- Carries a motor and its reducer in the rear end of a robot's elbow barrel.
- Datum: the barrel's rear face; 174 mm outside, bore 140 H8 and 26 deep, four M5 threads on 158 mm.
- Reducer: mounts 60 mm ahead of the datum, facing forward; 107 mm across, 70 mm pilot 3 mm long, eight 5.5 mm holes on 96 mm.
- Motor: 80 mm frame, 125 long, 70 mm pilot 3 mm long, four 5.5 mm holes on 90 mm. Its shaft plugs into the reducer from behind. Its cable plugs go on from the side and start 58 mm behind its flange.
- The reducer's output also runs in a ball bearing at the barrel's front end, which must set its centre.
- Torque 63 N m, 137 at peak.
- Grease and dust must not pass the pilots. 300 a year.

Reducer and motor share an axis, so one 12 mm floor carries both: the reducer screwed to its front, the motor to its back. Their common 70 H7 bore is cut in one chucking, which lines them up. A step at each mouth takes an O-ring.

I turn the cup from 6061-T6, which is light and stands at the elbow, where the arm has to lift it. It takes in 56 mm of the motor, so only 69 mm of that stands out. Deeper, the rim would bar the way to the cable plugs, which go on from the side and start 2 mm behind it. The 124 mm bore leaves room for a key on the motor's screws.

The pilot is 139.85 mm in a 140 mm bore. That play lets the front bearing centre the output before four M5 screws clamp the 8 mm flange. Ahead of the pilot the body is 136 mm and slides in freely.

The part in build123d (millimetres):

```python
"""J4 motor cup. The reducer's seat lies on z = 0 and z points to the rear; the barrel's rear face is at z = 60."""

import math
from typing import NamedTuple
from build123d import *

LEAD = 0.5
PITCH = {3: 0.5, 4: 0.7, 5: 0.8, 6: 1, 8: 1.25, 10: 1.5, 12: 1.75}
CLEAR = {3: 3.4, 4: 4.5, 5: 5.5, 6: 6.6, 8: 9, 10: 11, 12: 13.5}


def up(z, x=0, y=0):
    return Plane((x, y, z), (1, 0, 0), (0, 0, 1))


def down(z, x=0, y=0):
    return Plane((x, y, z), (1, 0, 0), (0, 0, -1))


def polar(r, angle):
    return r * math.cos(math.radians(angle)), r * math.sin(math.radians(angle))


def bolt_circle(pcd, count, start=0):
    return [polar(pcd / 2, start + 360 * k / count) for k in range(count)]


def revolved(points):
    """A solid about z from (radius, z) points."""
    return Solid.revolve(Face(Wire.make_polygon([(r, 0, z) for r, z in points])), 360, Axis.Z)


def broken(points, size=LEAD):
    """A closed, anticlockwise turning profile with its outside corners chamfered."""
    out = []
    for a, b, c in zip(points[-1:] + points, points, points[1:] + points[:1]):
        u, v = Vector(*b) - Vector(*a), Vector(*c) - Vector(*b)
        if b[0] and u.normalized().cross(v.normalized()).Z > 0.9 and min(u.length, v.length) > 2.1 * size:
            out += [tuple(Vector(*b) - u.normalized() * size)[:2], tuple(Vector(*b) + v.normalized() * size)[:2]]
        else:
            out.append(b)
    return out


class Holes(NamedTuple):
    """Like holes, drilled into the metal behind a plane. A blind thread is drilled three pitches deeper."""
    plane: Plane
    points: list
    d: float
    depth: float
    pitch: float = 0
    blind: bool = False
    counterbore: tuple = ()  # diameter, depth
    passage: float = 0  # depth of a drilled way that goes on under the thread
    ream: bool = False
    over: float = 0  # how far a curved face may stand over the plane

    @property
    def drill(self):
        return round(self.d - self.pitch + 0.01, 1)

    @property
    def before_reaming(self):
        return round(self.d - (0.2 if self.d <= 13 else 0.5), 1)

    @property
    def drilled(self):
        return self.passage or self.depth + 3 * self.pitch * self.blind

    def places(self, height=0):
        return [self.plane.location * Pos(x, y, height) for x, y in self.points]

    def tools(self):
        r, tip = self.drill / 2, self.drill * 0.3 * self.blind
        mouth = [(self.counterbore[0] / 2, 0), (self.counterbore[0] / 2, -self.counterbore[1]), (self.d / 2, -self.counterbore[1])] if self.counterbore else [(self.d / 2, self.over)]
        core = [(r, -self.depth), (r, -self.drilled)] if self.pitch and self.blind else []
        tool = revolved([(0, self.over), *mouth, (self.d / 2, -self.depth), *core, (0, -self.drilled - tip)])
        return [tool.moved(place) for place in self.places()]

    def threads(self):
        return [{"male": False, "d": self.d, "pitch": self.pitch, "from": list(a.position), "to": list(b.position)} for a, b in zip(self.places(), self.places(-self.depth))]


def tapped(plane, points, d, depth, blind=True):
    return Holes(plane, points, d, depth, PITCH[d], blind)


class Seat(NamedTuple):
    """A round machined pocket standing on its floor. core: the hole that is there before; mouth: height of its lead-in."""
    plane: Plane
    d: float
    height: float
    core: float = 0
    mouth: float = 0

    def tools(self):
        r = self.d / 2
        wall = [(r, self.mouth - LEAD), (r + LEAD, self.mouth), (0, self.mouth)] if self.mouth else [(r, self.height), (0, self.height)]
        return [revolved([(0, 0), (r, 0), *wall]).moved(self.plane.location)]


def machine(*features):
    """Takes each machined feature out of the part that is being built."""
    for feature in features:
        add(feature.tools(), mode=Mode.SUBTRACT)


class Motor(NamedTuple):
    """AC servo motor with brake and absolute encoder; its flange lies on z = 0 and its shaft points up."""
    frame: float
    length: float
    pilot: float
    pcd: float
    screw: int
    flange: float
    shaft: float
    shaft_length: float
    key: float
    cap: float
    cap_turn: float
    grams: float
    name: str

    @property
    def bolts(self):
        return bolt_circle(self.pcd, 4, 45)

    @property
    def plug(self):
        return 8 + self.frame / 10

    @property
    def sockets(self):
        return [Plane((self.frame / 2 + 4, side * 0.6 * self.plug, -0.53 * self.length), (0, 0, 1), (1, 0, 0)).location for side in (1, -1)]

    @property
    def cord(self):
        """Of the O-ring round its pilot."""
        return 2 if self.frame > 100 else 1.5

    def ring_seat(self, plane, over=0):
        """A step at the mouth of the pilot bore, in which the flange squeezes the O-ring by a quarter."""
        return Seat(plane.offset(-0.75 * self.cord), self.pilot + 2.8 * self.cord, 0.75 * self.cord + over, self.pilot)

    @property
    def end_thread(self):
        return tapped(up(self.shaft_length), [(0, 0)], *((6, 17) if self.shaft > 10 else (3, 9)))

    @property
    def bearings(self):
        return [Pos(0, 0, -at * self.length) for at in (0.11, 0.65)]


J4_MOTOR = Motor(80, 125, 70, 90, 5, 8, 19, 35, 6, 76, 0, 2400, "AC servo motor 80 frame, 220 V 400 W, 1.27 N m, 3.8 N m peak, 5000 rpm, 24 V brake 2.5 N m, absolute encoder, oil seal")


class Wave(NamedTuple):
    """Strain wave unit, greased for life and closed by its output seal, its solid hub and the sealed bearing of its input; the front of its flange lies on z = 0 and its output looks up."""
    size: int
    od: float
    flange: float
    pcd: float
    screws: int
    screw: int
    body: float
    pilot: float
    out: float
    hub: float
    hub_pcd: float
    hub_screws: int
    hub_screw: int
    input_bearing: tuple
    ratio: int
    grams: float
    name: str

    @property
    def bolts(self):
        return bolt_circle(self.pcd, self.screws, 180 / self.screws)

    @property
    def hub_bolts(self):
        return bolt_circle(self.hub_pcd, self.hub_screws)

    @property
    def hub_threads(self):
        return tapped(up(self.out), self.hub_bolts, self.hub_screw, 11, False)

    @property
    def pin(self):
        return polar(self.hub_pcd / 2 + 7, 180 / self.hub_screws)

    @property
    def spline(self):
        return self.size * 1.27


J4_REDUCER = Wave(25, 107, 10, 96, 8, 5, 86, J4_MOTOR.pilot, 36, 68, 38, 8, 6, (30, 37), 80, 1500, "strain wave reducer, sealed unit 25 with crossed roller bearing and keyed input hub, 80 to 1, 63 N m")
BARREL_R = 87
CUP_PILOT, CUP_PLAY, CUP_D, CUP_BORE, CUP_FLANGE, CUP_DEPTH, CUP_FLOOR = 140, 0.15, 136, 124, 8, 56, 12
CUP_LENGTH, CUP_SCREWS = CUP_DEPTH + CUP_FLOOR, bolt_circle(158, 4)


def motor_bore(motor, thickness):
    """The profile of a plate's bore, downward, that takes a motor's pilot from one side and its reducer's from the other, each on an O-ring."""
    r, seat = motor.pilot / 2, motor.ring_seat(Plane.XY)
    return [(seat.d / 2, thickness), (seat.d / 2, thickness - seat.height), (r, thickness - seat.height), (r, seat.height), (seat.d / 2, seat.height), (seat.d / 2, 0)]


CUP_PROFILE = broken([(CUP_D / 2, 0), (CUP_D / 2, CUP_LENGTH - CUP_FLANGE - 8), ((CUP_PILOT - CUP_PLAY) / 2, CUP_LENGTH - CUP_FLANGE - 8), ((CUP_PILOT - CUP_PLAY) / 2, CUP_LENGTH - CUP_FLANGE),
                      (BARREL_R, CUP_LENGTH - CUP_FLANGE), (BARREL_R, CUP_LENGTH), (CUP_BORE / 2, CUP_LENGTH), (CUP_BORE / 2, CUP_FLOOR), *motor_bore(J4_MOTOR, CUP_FLOOR)], 0.3)
CUP_HOLES = [tapped(down(0), J4_REDUCER.bolts, 5, CUP_FLOOR, False), tapped(down(0), J4_MOTOR.bolts, 5, CUP_FLOOR, False), Holes(up(CUP_LENGTH), CUP_SCREWS, CLEAR[5], CUP_FLANGE)]

with BuildPart() as cup:
    add(revolved(CUP_PROFILE))
    machine(*CUP_HOLES)

result = cup.part
```
